Cover the left bay of a clean-room cabinet. Measure x leftward from the machine's middle and y from the cabinet's front.

The cover has room from a light shield at x = 158 to the cabinet's rounded shoulder, which starts at x = 593, and from y = 0 to 955. It must clear a post that ends at x = 183, y = 42, a hinge that ends at x = 200, y = 15, and a column whose side is at x = 163 from y = 624 back. It lies on flanges at the left, front and rear and on a deck that reaches out to x = 230. They have M4 threads at (578, 460), (578, 920), (423, 17), (423, 938), (190, 307) and (190, 800).

On top stand a rest on four posts, 75 N in all, with M4 screws at x = 326 and 560, y = 72 and 335, and a control desk with M4 screws at (320, 755), (540, 755), (278, 705) and (582, 705). Under the last of these the left flange has a 6 mm hole for the screw's tip. The desk's hoses come up within x 300 to 560, y 635 to 735.

It is wiped with alcohol. Blanks over 300 mm do not fit our deburring drum. 50 a year.

A flat sheet does it: 433 x 953 mm, 2 mm thick, in 304, which stands alcohol without a coating. It is cut by laser, brushed on both faces because it is too long for the drum, tapped and polished.

The front inner corner is cut away by 43 x 42 mm for the hinge and the post, and a strip 5 mm wide is cut back beside the column. An opening of 260 x 100 mm with 10 mm corners lets the hoses through.

Six 4.5 mm holes fix the cover. The rest and the desk screw into eight M4 threads in the sheet itself, so nobody needs to hold nuts under a closed cabinet. Two millimetres give a thread only 2.9 turns, which is enough for things that mostly stand by their own weight.

The rest's inner posts press on the free span, 96 mm from the deck's edge. With 19 N each, the sheet sinks well under 1 mm there.

CAD program (build123d, mm):

```python
"""Left top. Here x runs rightward from the machine's middle, so the brief's x are negative; the solid's origin is the middle of the sheet's underside."""

from copy import copy
from build123d import *

UP = (0, 0, 1)
RIGHT = (1, 0, 0)
BACK = (0, 1, 0)
ORIGIN = (0, 0, 0)
CUT = Mode.SUBTRACT
PITCH = {3: 0.5, 4: 0.7, 5: 0.8, 6: 1, 8: 1.25, 12: 1.75}
CLEARANCE = {3: 3.4, 4: 4.5, 5: 5.5, 6: 6.6, 8: 9, 12: 13.5}
CAP_HEAD = {3: (5.5, 3, 2.5), 4: (7, 4, 3), 5: (8.5, 5, 4), 6: (10, 6, 5), 8: (13, 8, 6), 12: (18, 12, 10)}  # across, high, key
SCREW_LENGTHS = (6, 8, 10, 12, 16, 20, 25, 30, 35, 40, 45, 50, 55, 60, 65, 70)


class Span:
    """The room that a piece takes: (from, to) along each axis, or one number for that much to both sides."""

    def __init__(self, x, y, z):
        self.x, self.y, self.z = (tuple(sorted(a)) if isinstance(a, tuple) else (-a, a) for a in (x, y, z))
        (self.x0, self.x1), (self.y0, self.y1), (self.z0, self.z1) = self.x, self.y, self.z
        self.xm, self.ym, self.zm = (sum(a) / 2 for a in (self.x, self.y, self.z))
        self.size = self.dx, self.dy, self.dz = tuple(b - a for a, b in (self.x, self.y, self.z))
        self.origin = (self.xm, self.ym, self.z0)


class Screws:
    """A pattern of screws. The points lie on the tapped face, way points to the heads, grip is what they clamp, sink the counterbore."""

    def __init__(self, d, points, way, grip, sink=0, bite=None, head="Cap", length=None):
        self.d, self.grip, self.sink, self.head = d, grip, sink, head
        self.length = length or next(n for n in SCREW_LENGTHS if n >= grip + (bite or 1.4 * d))
        self.seats = [facing(point, way) for point in points]

    def on(self, *places):
        """The same pattern at each of these places."""
        moved = copy(self)
        moved.seats = [place * seat for place in places for seat in self.seats]
        return moved


def buttons(points, way, grip=2, d=4, bite=None):
    return Screws(d, points, way, grip, bite=bite, head="Button")


def facing(point, way, across=None):
    """A place whose z axis points that way."""
    return Plane(point, x_dir=across or (BACK if abs(Vector(way).normalized().X) > 0.999 else Vector(way).cross(Vector(RIGHT)).cross(Vector(way))), z_dir=way).location


def grid(xs, ys, zs):
    many = lambda a: a if isinstance(a, (tuple, list, range)) else (a,)
    return [(x, y, z) for x in many(xs) for y in many(ys) for z in many(zs)]


def pair(half, middle=0):
    return (middle - half, middle + half)


def at(span):
    return Pos(span.origin)


SHEET = 2
TABLE = Span((-623, 550), (-40, 960), (668, 730))
PLATE = 12
WALL = Span((210, 230), (6, 950), (TABLE.z1, 1239))
DECK = Span(WALL.x1, (0, WALL.y1), (WALL.z1, WALL.z1 + PLATE))
ROOF = DECK.z1 + SHEET
COLUMN_WEB = Span(163, (624, 639), (DECK.z1, 1606))
SIDE_BAR = Span((125, 165), (66, COLUMN_WEB.y0), (1546, 1622))
BED = Span(SIDE_BAR.x0, (32, 585), (1582, 1597))
SHIELD = Span(158, (17, 328), (DECK.z1, BED.z0 - 1))
MAGNET_POST = Span(12, (18, 42), (DECK.z1, 1312))
CABINET = Span(TABLE.x, (0, 955), (TABLE.z1, DECK.z1))
LEFT_TOP = Span((-592, -SHIELD.x1 - 1), (SHEET, CABINET.y1), (CABINET.z1, ROOF))
LEFT_TOP_SCREWS = buttons(grid(-578, (460, 920), CABINET.z1) + grid(-423, (17, 938), CABINET.z1) + grid(-190, (307, 800), CABINET.z1), UP)
REST_POSTS = grid((-560, -326), (72, 335), ROOF)
REST_SCREWS = Screws(4, REST_POSTS, UP, 40, sink=11, bite=4)
DESK_PLATE = Span((-590, -270), (555, 850), (ROOF, ROOF + SHEET))
DESK = Span((-575, -285), (590, 765), (DESK_PLATE.z1, 1392))
DESK_OPENING = Span(pair(130, DESK.xm), (635, 735), (CABINET.z1, DESK.z0))
DESK_SCREWS = buttons(grid(pair(110, DESK.xm), 755, ROOF), UP, 2 * SHEET)
DESK_PLATE_SCREWS = buttons(grid(pair(152, DESK.xm), 705, ROOF), UP)


def about(span):
    """Inside this, sizes count from the machine's planes, and the piece grows about its own origin."""
    return Locations(at(span).inverse())


def outline_face(points):
    """A face through corners (u, v) or (u, v, radius)."""
    with BuildSketch() as sketch:
        with BuildLine():
            Polyline(*[p[:2] for p in points], close=True)
        make_face()
        for u, v, radius in (p for p in points if len(p) > 2 and p[2]):
            fillet(sketch.vertices().sort_by_distance((u, v, 0))[0], radius)
    return sketch.face()


def prism(axis, points, ends, mode=Mode.ADD):
    """An outline extruded along an axis. Its corners are (y, z) along X, (x, z) along Y and (x, y) along Z."""
    plane, way = {"X": (Plane.YZ.offset(ends[0]), RIGHT), "Y": (Plane.XZ.offset(-ends[0]), BACK), "Z": (Plane.XY.offset(ends[0]), UP)}[axis]
    add(Solid.extrude(plane * outline_face(points), Vector(way) * (ends[1] - ends[0])), mode=mode)


def block(span, radius=0, axis="Z", mode=Mode.ADD):
    """A box, with its edges along one axis rounded."""
    (u0, u1), (v0, v1), ends = {"X": (span.y, span.z, span.x), "Y": (span.x, span.z, span.y), "Z": (span.x, span.y, span.z)}[axis]
    if radius:
        prism(axis, [(u0, v0, radius), (u1, v0, radius), (u1, v1, radius), (u0, v1, radius)], ends, mode)
    else:
        blocks([span], mode)


def blocks(spans, mode=Mode.ADD):
    add([Solid.make_box(*s.size, Plane((s.x0, s.y0, s.z0))) for s in spans], mode=mode)


def pocket(span, radius=0, axis="Z"):
    block(span, radius, axis, CUT)


def rod(d, ends, places=(ORIGIN,), way=UP, mode=Mode.ADD):
    """Cylinders from one end to the other, measured from each point that way, or along each place's z axis."""
    places = [p if isinstance(p, Location) else facing(p, way) for p in places]
    add([Solid.make_cylinder(d / 2, ends[1] - ends[0], Plane(p * Pos(0, 0, ends[0]))) for p in places], mode=mode)


def bore(d, ends, places=(ORIGIN,), way=UP):
    rod(d, ends, places, way, CUT)


def clear(*patterns):
    """Clearance holes and counterbores for these screws."""
    for screws in patterns:
        bore(CLEARANCE[screws.d], (0, screws.grip), screws.seats)
        if screws.sink:
            bore(CAP_HEAD[screws.d][0] + 1, (screws.grip, screws.grip + screws.sink), screws.seats)


def tap(*patterns, through=0):
    """Tapped holes for these screws: the thread runs two pitches past the tip and the drill two further, or right through a plate that thick."""
    for screws in patterns:
        pitch = PITCH[screws.d]
        depth = through or screws.length - screws.grip + 2 * pitch
        bore(screws.d, (-depth, 0), screws.seats)
        if not through:
            bore(screws.d - pitch, (-depth - 2 * pitch, -depth), screws.seats)


def top_cover_notches():
    blocks([Span(202, (0, MAGNET_POST.y1 + 2), LEFT_TOP.z), Span(COLUMN_WEB.x1 + 1, (COLUMN_WEB.y0 - 1, CABINET.y1), LEFT_TOP.z)], CUT)


with BuildPart() as part, about(LEFT_TOP):
    block(LEFT_TOP)
    top_cover_notches()
    pocket(DESK_OPENING, 10)
    clear(LEFT_TOP_SCREWS)
    tap(REST_SCREWS, DESK_SCREWS, DESK_PLATE_SCREWS)

result = part.part
```
